- Closes the left side of a toy robot's gearbox and carries the left leg's link.
- Places are from the output axle: x to the rear, y up, z left from the middle plane.
- Opposite wall: four posts at x −9.5 and 15, y −7.2 and 22, 4 mm across at z 0, ending at z 1.5. Screws are 2 × 6 with 3.8 mm heads.
- Motor, 6 × 12 mm: its axis passes (−2.6, 9.6) at z 0.3 and rises 15° rearward; its can starts 9.6 mm from there. It must not lift or slide back.
- Crank: 14 mm disc with its back at z 13.3; hub 4.4 mm, reaching in to z 9.3. Its pin is 5 mm off the axle, on a 7.4 mm lobe that sweeps over the wall from z 14.5 outward. Bearing bracket ends at z 8.85.
- Link: slides on a 4 mm pin at (0, 16), z 16.2 to 21.6; a cap's 1.9 × 3 mm stem is pushed into it with up to 40 N.
- Panel stand: 3.2 mm stub pin at (3, 23), z 3.9 to 7.1.
- Accessory pegs, 3 mm, at z 13.2: front and rear at y 10, below at x 9.8.
- 100,000 a year.

The screws are only 6 mm long and the posts end near the middle plane, so the heads have to sit deep inside. Four sleeves run in from the plate and slip over the post ends with 0.1 mm of play. That also lines up the two walls. Each head rests on a 1 mm floor at z 2.5, which leaves 5 mm of screw in the post.

I mould the cover in ABS. Counterbores, sleeves and pins all draw along the axle, and the peg slots are half round and open inward, so the mould needs no slides. The slots widen inward by 1°, but the outer flanks of their walls narrow inward by 1°: if they widened too, they would catch the core by 0.04 mm a side. That leaves these walls 0.9 mm thick at the rim's edge.

A saddle holds the motor down and a rib stands behind its can, so it needs no screw. The axle has its bearing in the bracket; here the crank's hub turns in a 4.7 mm hole and touches only in a knock. A recess 1 mm deep takes the crank's disc, and its lobe shows the child where the crank pin starts.

The link's pin stands on a cored boss, which keeps the section thin.

The part in build123d (millimetres):

```python
"""Gearbox cover."""

import math
from build123d import *

DRAFT = 1
RIB_DRAFT = 0.5
WALL = 1.2
EDGE = 0.4  # radius on edges that a child handles
ROOT = 0.3  # radius where rims and bosses meet a plate
LEAD_IN = 0.3
PRESS, SLIP, CRUSH_D, CRUSH_RIBS = 0.1, 0.06, 0.3, 3  # push fits slip in their sockets and are tight on short ribs, so that a thumb seats them
PLAY = 0.2  # of moulded pivots, on the diameter
FRONT, REAR, BOTTOM, TOP, CORNER = -14, 20, -11, 26, 2
HALF_WIDTH, RIM, PLATE = 14, 3.5, 1.4
INSIDE, RIM_EDGE = HALF_WIDTH - PLATE, HALF_WIDTH - RIM
RIVET_D, RIVET_HIGH, RIVET_INSET, RIVETS_A_ROW = 1.4, 0.55, 1.6, 6
PEG_D, PEG_X = 3, 13.2  # accessory pegs, and half their spacing
SLOT_LENGTH, SLOT_WALL, SLOT_HEIGHT, KEEL_SLOT = 5.5, 1, 10, 9.8
RECESS_D, RECESS_DEEP, RECESS_LOBE_D = 15.2, 1, 8.6
HUB_PLAY, HUB_BORE_END = 0.3, 9  # the cranks' hubs run clear of the walls, which only catch them in a knock
BODY_PIN = (0, 16)
BOSS_D, BOSS_END = 8.6, 16.2
SCREWS = [(x, y) for x in (-9.5, 15) for y in (-7.2, 22)]
POST_D = 4.2
POST_END = 1.5
SLEEVE_D, COUNTERBORE_D, SCREW_SEAT = 6.8, 4.8, 2.5
TILT_AT, TUBE_D = (3, 23), 5.6
MARK_AT, MARK_R, MARK_HIGH = (0, 9.8), 1.3, 0.2
CLEARANCE_D = 2.3
MODULE = 0.5
SHIFT = 0.4
PINION_TEETH = 8
WHEEL_TEETH = 31
CENTRES = MODULE * ((PINION_TEETH + WHEEL_TEETH) / 2 + SHIFT)
MOTOR_SLOPE = 15
LAY_ANGLE = MOTOR_SLOPE + 90
LAY = (CENTRES * math.cos(math.radians(LAY_ANGLE)), CENTRES * math.sin(math.radians(LAY_ANGLE)))
THRUST = 0.1
MOTOR_D = 6
MOTOR_L = 12
MOTOR_Z, MOTOR_FRONT = 0.3, 9.6
SEAT_PLAY = 0.1
COVER_SADDLE = 13.3
PIN_D, PIN_BORE_DEEP, STEM_D, STEM_L = 4, 5, 1.9, 3
CAP_GRIP = 1.4
THROW = 5
CRANK_LOBE_D = 7.4
CRANK_HUB_D = 4.4
CAP_X = 21.6
STAND_W = 7.8
STUB_D = 3.2
STUB_L = 3.2


def polar(radius, angle, centre=(0, 0)):
    return (centre[0] + radius * math.cos(math.radians(angle)), centre[1] + radius * math.sin(math.radians(angle)))


def narrowed(d, length, draft):
    return d - 2 * abs(length) * math.tan(math.radians(draft))


def rise(sketch, z0, z1, draft=0, mode=Mode.ADD):
    """Extrudes a sketch from height z0 to z1; it narrows toward z1 by the draft."""
    faces = [Pos(0, 0, z0) * face for face in sketch.faces()]
    faces = [face if face.normal_at().Z * (z1 - z0) > 0 else -face for face in faces]
    return extrude(faces, amount=abs(z1 - z0), taper=draft, mode=mode)


def turned(places, profile, mode=Mode.ADD):
    """Revolves a profile of (diameter, z) about an upright axis at each place."""
    outline = [(0, profile[0][1]), *[(d / 2, z) for d, z in profile], (0, profile[-1][1])]
    section = Face(Wire.make_polygon([(r, 0, z) for r, z in outline]))
    with Locations(*places):
        add(Solid.revolve(section, 360, Axis.Z), mode=mode)


def post(places, d, z0, z1, draft=RIB_DRAFT, mode=Mode.ADD):
    """A round post, or a cored hole, of diameter d at z0 that narrows toward z1."""
    turned(places, [(d, z0), (narrowed(d, z1 - z0, draft), z1)], mode)


def pin(places, d, z0, z1, draft=0, lead=LEAD_IN):
    """A pin with a lead-in at its end z1; one that grips has no draft."""
    tip = narrowed(d, z1 - z0, draft)
    turned(places, [(d, z0), (tip, z1 - math.copysign(lead, z1 - z0)), (tip - 2 * lead, z1)])


def socket(places, d, mouth, floor, lead=LEAD_IN, draft=0):
    """A hole with a lead-in at its mouth."""
    turned(places, [(d + 2 * lead, mouth), (d, mouth + math.copysign(lead, floor - mouth)), (narrowed(d, floor - mouth, draft), floor)], Mode.SUBTRACT)


def domes(places, d, high, z, mode=Mode.ADD):
    """Spherical caps of diameter d that stand on height z; a negative height hangs below it."""
    radius = (d * d / 4 + high * high) / (2 * abs(high))
    half = math.asin(d / 2 / radius) / 2
    middle = (radius * math.sin(half), 0, z + high - math.copysign(radius * (1 - math.cos(half)), high))
    arc = Edge.make_three_point_arc((d / 2, 0, z), middle, (0, 0, z + high))
    section = Face(Wire([Edge.make_line((0, 0, z), (d / 2, 0, z)), arc, Edge.make_line((0, 0, z + high), (0, 0, z))]))
    with Locations(*places):
        add(Solid.revolve(section, 360, Axis.Z), mode=mode)


def patch(x0, x1, y0, y1, radius=0):
    """A rectangle between four edges."""
    with BuildSketch(mode=Mode.PRIVATE) as shape:
        with Locations(((x0 + x1) / 2, (y0 + y1) / 2)):
            Rectangle(abs(x1 - x0), abs(y1 - y0))
        if radius:
            fillet(shape.vertices(), radius)
    return shape.sketch


def hexagon(across_flats, at=(0, 0), rotation=0):
    with BuildSketch(mode=Mode.PRIVATE) as shape:
        with Locations(at):
            RegularPolygon(across_flats / 2, 6, major_radius=False, rotation=rotation)
    return shape.sketch


def level(part, z):
    """The edges that lie flat at height z."""
    return [e for e in part.edges() if abs(e.bounding_box().min.Z - z) < 1e-4 and abs(e.bounding_box().max.Z - z) < 1e-4]


def push_socket(at, size, mouth, floor, ribs_end, lead=LEAD_IN):
    """A hexagon socket that slips over a shaft of that size. Fine ribs on alternate flats run from its floor to ribs_end; they grip the shaft and give way to it."""
    rise(hexagon(size + SLIP, at), mouth, floor, mode=Mode.SUBTRACT)
    turned([at], [(size + 2 * lead, mouth), (size, mouth + math.copysign(lead, floor - mouth))], Mode.SUBTRACT)
    ribs = [polar((size - PRESS + CRUSH_D) / 2, 30 + 360 * k / CRUSH_RIBS, at) for k in range(CRUSH_RIBS)]
    pin(ribs, CRUSH_D, floor, ribs_end, lead=CRUSH_D / 3)


def hollow_pin(at, z0, z1):
    """A linkage pin, whose socket takes the round stem of a cap."""
    way = math.copysign(1, z1 - z0)
    pin([at], PIN_D, z0, z1, RIB_DRAFT, LEAD_IN / 2)
    push_socket(at, STEM_D, z1, z1 - way * (STEM_L + PLAY), z1 - way * (STEM_L - LEAD_IN - CAP_GRIP - CRUSH_D / 3), LEAD_IN / 2)
    post([at], STEM_D - PLAY, z1, z1 - way * PIN_BORE_DEEP, DRAFT, Mode.SUBTRACT)


SLOTS = [((FRONT, SLOT_HEIGHT), (1, 0), SLOT_LENGTH), ((REAR, SLOT_HEIGHT), (-1, 0), SLOT_LENGTH), ((KEEL_SLOT, BOTTOM), (0, 1), SLOT_LENGTH - SLOT_WALL)]
MOTOR_AXES = Pos(*LAY) * Rot(0, 0, MOTOR_SLOPE)


def wall_outline(inset=0):
    return patch(FRONT + inset, REAR - inset, BOTTOM + inset, TOP - inset, CORNER - inset)


def slot_body(side, mouth, inward, length, width, draft, end_draft=0):
    """A U-section along a peg slot: round on the outside of the wall, and running in to the rim's edge, toward which it narrows by the draft."""
    plane = Plane((*mouth, side * PEG_X), x_dir=(0, 0, side), z_dir=(*inward, 0))
    depth = PEG_X - RIM_EDGE
    half = narrowed(width, depth, draft) / 2
    with BuildPart(mode=Mode.PRIVATE) as body:
        with BuildSketch(plane):
            Circle(width / 2)
            Polygon((0, -width / 2), (0, width / 2), (-depth, half), (-depth, -half), align=None)
        extrude(amount=length + EDGE)
        split(bisect_by=Plane(plane.location * Pos(0, 0, length) * Rot(0, end_draft, 0)), keep=Keep.BOTTOM)
    return body.part


def rivet_places(side):
    """Imitation rivets round the wall's edge, but for those at the front and rear slots or in the way of the crank."""
    steps = range(RIVETS_A_ROW)
    xs = [FRONT + RIVET_INSET + k * (REAR - FRONT - 2 * RIVET_INSET) / steps[-1] for k in steps]
    ys = [BOTTOM + RIVET_INSET + k * (TOP - BOTTOM - 2 * RIVET_INSET) / steps[-1] for k in steps]
    ring = [(x, y) for i, x in enumerate(xs) for k, y in enumerate(ys) if {i, k} & {0, steps[-1]}]
    return [p for p in ring if math.hypot(*p) > THROW + CRANK_LOBE_D / 2 + RIVET_D and all(math.dist(p, mouth) > PEG_D + RIVET_D for mouth, _, _ in SLOTS[:2])]


def side_wall(side, boss_end):
    """What frame (side -1) and cover (side 1) share: plate, rim, rivets, peg slots, crank recess, body pin and tilt tube."""
    outside, inside, rim = side * HALF_WIDTH, side * INSIDE, side * RIM_EDGE
    floor = side * (HALF_WIDTH - RECESS_DEEP)
    with BuildPart(mode=Mode.PRIVATE) as wall:
        rise(wall_outline(), rim, outside, RIB_DRAFT)
        fillet(level(wall, outside), EDGE)
        rise(wall_outline(WALL), rim, inside, DRAFT, Mode.SUBTRACT)
        for mouth, inward, length in SLOTS:
            # the walls narrow toward the rim's edge and the slot between them widens, so that both leave the core
            add(slot_body(side, mouth, inward, length, PEG_D + 2 * SLOT_WALL, DRAFT))
            add(slot_body(side, mouth, inward, length - SLOT_WALL, PEG_D, -DRAFT, DRAFT), mode=Mode.SUBTRACT)
        # the recess's lobe shows where the crank's pin starts: to the rear on the left, to the front on the right
        for grow, z0, z1, mode in ((WALL, inside, floor - side * WALL, Mode.ADD), (0, outside, floor, Mode.SUBTRACT)):
            with BuildSketch(mode=Mode.PRIVATE) as recess:
                Circle(RECESS_D / 2 + grow)
                with Locations((side * THROW, 0)):
                    Circle(RECESS_LOBE_D / 2 + grow)
            rise(recess.sketch, z0, z1, mode=mode)
        post([(0, 0)], CRANK_HUB_D + HUB_PLAY + 2 * WALL, inside, boss_end)
        socket([(0, 0)], CRANK_HUB_D + HUB_PLAY, floor, side * HUB_BORE_END, draft=RIB_DRAFT)  # it narrows inward, as the crank's hub does
        turned([BODY_PIN], [(BOSS_D, outside), (BOSS_D - PLAY / 2, side * (BOSS_END - LEAD_IN)), (BOSS_D - 2 * LEAD_IN, side * BOSS_END)])
        post([BODY_PIN], BOSS_D - 2 * PLATE, inside, side * (BOSS_END - WALL), DRAFT, Mode.SUBTRACT)
        hollow_pin(BODY_PIN, side * BOSS_END, side * CAP_X)
        tube_end = side * (STAND_W / 2 + THRUST)
        post([TILT_AT], TUBE_D, inside, tube_end)
        fillet(level(wall, inside), ROOT)
        tube_floor = side * (STAND_W / 2 + STUB_L + LEAD_IN)
        socket([TILT_AT], STUB_D + PLAY, tube_end, tube_floor, draft=RIB_DRAFT)
        post([TILT_AT], STUB_D - PLAY, tube_floor, inside, mode=Mode.SUBTRACT)
        domes(rivet_places(side), RIVET_D, side * RIVET_HIGH, outside)
    return wall.part


def motor_room(start, end, d):
    """The room of the motor's can, or of its pinion, between two places on the motor's axis."""
    return MOTOR_AXES * Solid.make_cylinder(d / 2, end - start, Plane((start, 0, MOTOR_Z), z_dir=(1, 0, 0)))


with BuildPart() as cover:
    add(side_wall(1, HUB_BORE_END))
    post(SCREWS, SLEEVE_D, INSIDE, 0)
    post(SCREWS, COUNTERBORE_D, HALF_WIDTH, SCREW_SEAT, mode=Mode.SUBTRACT)
    socket(SCREWS, narrowed(POST_D, INSIDE, RIB_DRAFT) + PLAY / 2, 0, POST_END)
    post(SCREWS, CLEARANCE_D, POST_END, SCREW_SEAT, 0, Mode.SUBTRACT)
    # a saddle holds the motor down and a rib stands behind it
    back = MOTOR_FRONT + MOTOR_L + SEAT_PLAY
    rise(MOTOR_AXES * patch(COVER_SADDLE - WALL / 2, COVER_SADDLE + WALL / 2, -MOTOR_D / 3, MOTOR_D / 3), INSIDE, MOTOR_Z + MOTOR_D / 4, RIB_DRAFT)
    rise(MOTOR_AXES * patch(COVER_SADDLE, back + WALL / 2, -WALL / 2, WALL / 2), INSIDE, MOTOR_Z + MOTOR_D / 2 + EDGE, RIB_DRAFT)
    add(motor_room(MOTOR_FRONT, back, MOTOR_D + SEAT_PLAY / 2), mode=Mode.SUBTRACT)
    rise(MOTOR_AXES * patch(back, back + WALL, -MOTOR_D / 4, MOTOR_D / 4), INSIDE, MOTOR_Z + MOTOR_D / 4, RIB_DRAFT)
    with BuildSketch(Plane.XY.offset(HALF_WIDTH)):
        with Locations(MARK_AT):
            RegularPolygon(MARK_R, 3, rotation=90)
    extrude(amount=MARK_HIGH)

result = cover.part
```
